The control terminals on top of a circuit breaker's cradle carry 110 V and more. Fingers must be kept off them from the front and above, while the wire markers stay readable. A fitter takes the guard off with a screwdriver.

The datum is a pair of M5 threaded holes in two upright steel tabs, 434 mm apart; depths run rearward from the tabs' front faces. The cradle is 460 mm wide outside. The lowest terminals lie 18 mm below the holes, and moving parts come up to 34 mm below them. Wires and their flags reach 36 mm above the holes and leave to the rear, which stays open.

At each side stands a plastic rest with a hook. Its slot is open to the front, runs from 103 to 112 mm deep, and lies between 37 and 40.4 mm above the holes. The two rests are 438 mm apart inside. Indoor switchboard, no load but a hand. Yearly need: 2,000.

Markers must be read through the guard, so it is clear polycarbonate, which also stands a knock. It needs only a front and a top: a 3 mm sheet is routed, since a laser browns and chars polycarbonate, and bent hot once, with a 3 mm inner radius. The notches' inside corners have a radius of 2 mm, for a 4 mm cutter.

The sheet is 460 mm wide, as the cradle is. The front is 66 mm high and ends 26 mm below the screws: 8 mm lower than the lowest terminals, and 8 mm above the moving parts. The top runs back 122 mm.

The rear corners are cut away by 13 x 8 mm. Each side edge can thus slide 8 mm under its hook, while the middle runs on between the rests. The 3 mm sheet has 0.4 mm of play in the 3.4 mm slot. The hooks hold the rear, so two screws through 5.5 mm holes in front are enough, and the cover comes off forward.

The part in FreeCAD (millimetres):

```python
"""Clear cover.

x runs to the right from the cradle's middle, y to the rear and z up. The tabs' front faces lie at y = -2, their threaded holes at z = 450.
"""

import math
import FreeCAD as App
import Part
from FreeCAD import Vector


def polar(centre, radius, angle):
    return (centre[0] + radius * math.cos(math.radians(angle)), centre[1] + radius * math.sin(math.radians(angle)))


SIDES = (-1, 1)
CLEAR = {3: 3.4, 4: 4.5, 5: 5.5, 6: 6.6, 8: 9}
CRADLE_HALF = 230
SIDE_T = 3
INNER = CRADLE_HALF - SIDE_T
GUARD_Y, GUARD_Z, GUARD_T = (-5, 117), (424, 490), 3  # the clear cover
GUARD_SCREW = (217, 450)
COVER_HOOK = (101, 110, 116)


def round_edges(shape, radius, *middles):
    """Rounds the edges that have their middles at the given points."""
    edges = [e for e in shape.Edges if any(e.CenterOfMass.distanceToPoint(m) < 0.01 for m in middles)]
    return shape.makeFillet(radius, edges)


(front, back), (low, top), notch = GUARD_Y, GUARD_Z, COVER_HOOK[1] - 1
tab = INNER - 10

# The bent sheet, seen along x
centre = (front + 2 * GUARD_T, top - 2 * GUARD_T)


def at(y, z):
    return Vector(-CRADLE_HALF, y, z)


def bend(radius, start, end):
    return Part.Arc(*[at(*polar(centre, radius, angle)) for angle in (start, (start + end) / 2, end)]).toShape()


section = Part.Wire([
    Part.makeLine(at(front, low), at(front, centre[1])),
    bend(2 * GUARD_T, 180, 90),
    Part.makeLine(at(centre[0], top), at(back, top)),
    Part.makeLine(at(back, top), at(back, top - GUARD_T)),
    Part.makeLine(at(back, top - GUARD_T), at(centre[0], top - GUARD_T)),
    bend(GUARD_T, 90, 180),
    Part.makeLine(at(front + GUARD_T, centre[1]), at(front + GUARD_T, low)),
    Part.makeLine(at(front + GUARD_T, low), at(front, low)),
])
cover = Part.Face(section).extrude(Vector(2 * CRADLE_HALF, 0, 0))

# Notches at the rear corners
for x in (-CRADLE_HALF, tab):
    cover = cover.cut(Part.makeBox(CRADLE_HALF - tab, back - notch, GUARD_T, Vector(x, notch, top - GUARD_T)))

# Rounded corners
middle = top - GUARD_T / 2
cover = round_edges(cover, 2, *[Vector(s * x, notch, middle) for s in SIDES for x in (CRADLE_HALF, tab)])
cover = round_edges(cover, 3, *[Vector(s * tab, back, middle) for s in SIDES])
cover = round_edges(cover, 5, *[Vector(s * CRADLE_HALF, front + GUARD_T / 2, low) for s in SIDES])

# Screw holes
for s in SIDES:
    cover = cover.cut(Part.makeCylinder(CLEAR[5] / 2, GUARD_T, Vector(s * GUARD_SCREW[0], front, GUARD_SCREW[1]), Vector(0, 1, 0)))

result = cover
Part.show(result)
```
